Spatter and dragging hoses mark the two cast flanks of the post behind a welding robot's base drum, so each flank gets a guard that can be changed. The flank has two M5 threads, 200 mm apart on an upright line. From their midpoint there is free height of 138 mm down to the foot and 141 mm up to the post's top. Sideways, the drum's sheet edge is 34 mm forward and the connector box 35 mm back. The flank is flat only from 20 mm forward to 22 mm back, and rounds away beyond. Loads are knocks only. With two flanks to a robot, 800 a year are needed.

The cast flank backs the middle 42 mm of the guard, which there needs no stiffness of its own, only a hard, cheap surface. Over the flank's rounded edges a strip of 13 mm in front and one of 11 mm behind stand free. With a yield strength of 140 MPa, the low end for DC01, 50 mm of the front strip bears 140 × 50 × 1.9² / 6 / 13 = 324 N at its edge before it starts to bend. A harder knock can bend it, and the guard is then changed. It is a flat rectangle laser-cut from 1.9 mm DC01 sheet and powder coated, with no bends.

At 66 × 274 mm it covers nearly the whole flank, yet keeps at least 1 mm from the drum's edge, the connector box and the foot. The corners have 3 mm radii.

Two 6 mm holes on the centre line take M5 screws with a millimetre of play for the jig-drilled threads. The plate is symmetrical about both centre lines, so the same piece fits the left and the right flank, either way up.

The model, in OpenSCAD:

```openscad
// Post cover.

$fn = 96;

DRUM_T = 1.9;
POST_COVER_W = 66;
POST_COVER_H = 274;
POST_COVER_R = 3;
POST_COVER_SCREW_D = 6;
POST_COVER_SCREWS = [[0, -100], [0, 100]];

module outline(width, height, radius) {
    offset(r = radius)
        square([width - 2 * radius, height - 2 * radius], center = true);
}

linear_extrude(height = DRUM_T)
    difference() {
        outline(POST_COVER_W, POST_COVER_H, POST_COVER_R);
        for (place = POST_COVER_SCREWS)
            translate(place)
                circle(d = POST_COVER_SCREW_D);
    }
```
